- The arm carries one of three posts that lift a 300 mm wafer by its rim. With three to a unit, 450 are needed a year.
- Datum: carrier's axis, r outward; z = 0 is the arm's underside.
- Hub: a pocket 16 wide and 2.8 deep, its inner corners rounded to 3.5, from r = 22.4 out to the hub's rim at 41.5, with a 2.5 dowel at r = 30.3 and M2 screws from below at 25.3 and 35.3.
- Post: 6 wide, from r = 148.2 to 155.6, on top of the arm's end. It has an M2 thread at r = 151.9, open downward, and should enclose the arm's end.
- A cover lies 0.8 below the arm; other arms pass 15.2 above z = 0, and this one rises 10.
- Load at r = 152.8: 0.42 N from the wafer, 20 N from a wiping hand. The wafer should bend it by less than 0.1.
- Cleanroom; wiped with alcohol.

Stiffness in little height decides the material. In 2.8 thick steel the tip sinks about 0.04 under its share of the wafer; aluminium, with a third of the stiffness, would sink about 0.11. 17-4PH is bought as aged sheet, laser-cut, ground to thickness, then drilled and tapped.

The root is 15.92 wide, to slide into the pocket. From r = 55 the arm tapers to 5.2, as the moment falls. Under 20 N the worst section is at the inner 2.8 tooling hole, r = 46.3: 20 x 106.5 / 17.1 mm3 = 125 MPa, far below yield.

The end is a tenon 4.32 wide with a round tip, which leaves the 6 wide post a wall of 0.8 on each side. An ordinary countersunk M2 head, 4.48 across, would break out of it, so the hole is sunk for a small instrument screw with a 3 mm head. It lies flush, as the cover is only 0.8 below.

CAD program (OpenSCAD, mm):

```openscad
// Lift arm.

$fn = 96;
eps = 0.01;

FIT = 0.04;  // comes off each side of the root and the tenon
SMALL_SUNK_HEAD = 1.5;  // JCIS 10-70 instrument screws: head, in diameters
ARM_T = 2.8;
ARM_W = 16;
ARM_ROOT = 22.5;
ARM_ROOT_R = 3.5;
ARM_TAPER = 55;
ARM_WAIST = 5.2;
TIP_W = 6;
TIP_R = 155.6;
ARM_SCREW_R = [25.3, 35.3];
ARM_DOWEL_R = 30.3;
DOWEL_D = 2.5;
ARM_EDGE = 0.3;
ARM_HOLE_D = 2.8;
LIFT_ARM_HOLES = [46.3, 133.5];
SCALLOP_L = 1.8;
TENON_W = 4.4;
TENON_SCREW = 3.7;
TENON_HOLE = 2.2;
POST_FOOT = 148.2;

half = ARM_W / 2 - FIT;
tenon = TENON_W / 2 - FIT;

// Radius of the scallop, which runs out tangent to the tenon
scallop_rise = ARM_WAIST / 2 - tenon;
scallop_r = (pow(SCALLOP_L, 2) + pow(scallop_rise, 2)) / (2 * scallop_rise);

module drill(places, d) {
    for (x = places)
        translate([x, 0, -eps])
            cylinder(h = ARM_T + 2 * eps, d = d);
}

// Countersunk from the underside
module countersink(x, d, head, hole) {
    drill([x], hole);
    translate([x, 0, -eps])
        cylinder(h = (head - 1) * d / 2 + eps, r1 = head * d / 2 + eps, r2 = d / 2);
}

// A convex plate with its top edge chamfered
module plate() {
    hull() {
        linear_extrude(ARM_T - ARM_EDGE) children();
        linear_extrude(ARM_T) offset(delta = -ARM_EDGE) children();
    }
}

// Parallel root and taper, carried on past the foot
module taper_plan(foot) {
    past = foot + SCALLOP_L;
    slope = (ARM_WAIST / 2 - half) / (foot - SCALLOP_L - ARM_TAPER);
    past_y = half + slope * (past - ARM_TAPER);
    hull() {
        for (side = [-1, 1])
            translate([ARM_ROOT + ARM_ROOT_R, side * (half - ARM_ROOT_R)])
                circle(ARM_ROOT_R);
        polygon([
            [ARM_TAPER, -half], [past, -past_y],
            [past, past_y], [ARM_TAPER, half]
        ]);
    }
}

module tenon_plan(foot, heel) {
    start = foot - SCALLOP_L;
    end = heel - TIP_W / 2;
    translate([start, -tenon]) square([end - start, 2 * tenon]);
    translate([end, 0]) circle(tenon);
}

// Clears one side of the tenon, flared to leave the chamfer on the top edge
module scallop(foot, heel) {
    y = tenon + scallop_r;
    hull()
        for (x = [foot, heel])
            translate([x, y, -eps])
                cylinder(h = ARM_T + 2 * eps, r = scallop_r);
    hull()
        for (x = [foot, heel])
            translate([x, y, ARM_T - ARM_EDGE])
                cylinder(h = ARM_EDGE + eps, r1 = scallop_r, r2 = scallop_r + ARM_EDGE + eps);
}

// An arm with a parallel root, taper, and a scallop in to the tenon, which runs
// from the post's foot to a wall short of its heel.
module arm(foot, heel) {
    difference() {
        plate() taper_plan(foot);
        scallop(foot, heel);
        mirror([0, 1, 0]) scallop(foot, heel);
    }
    plate() tenon_plan(foot, heel);
}

// x is the radius from the carrier's axis; z = 0 is the underside.
// It bends 0.04 under its third of a wafer.
module blade(foot, heel, tooling_holes) {
    difference() {
        arm(foot, heel);
        drill([ARM_DOWEL_R], DOWEL_D);
        drill(ARM_SCREW_R, 2);  // M2
        drill(tooling_holes, ARM_HOLE_D);
        countersink(foot + TENON_SCREW, 2, SMALL_SUNK_HEAD, TENON_HOLE);
    }
}

blade(POST_FOOT, TIP_R, LIFT_ARM_HOLES);
```
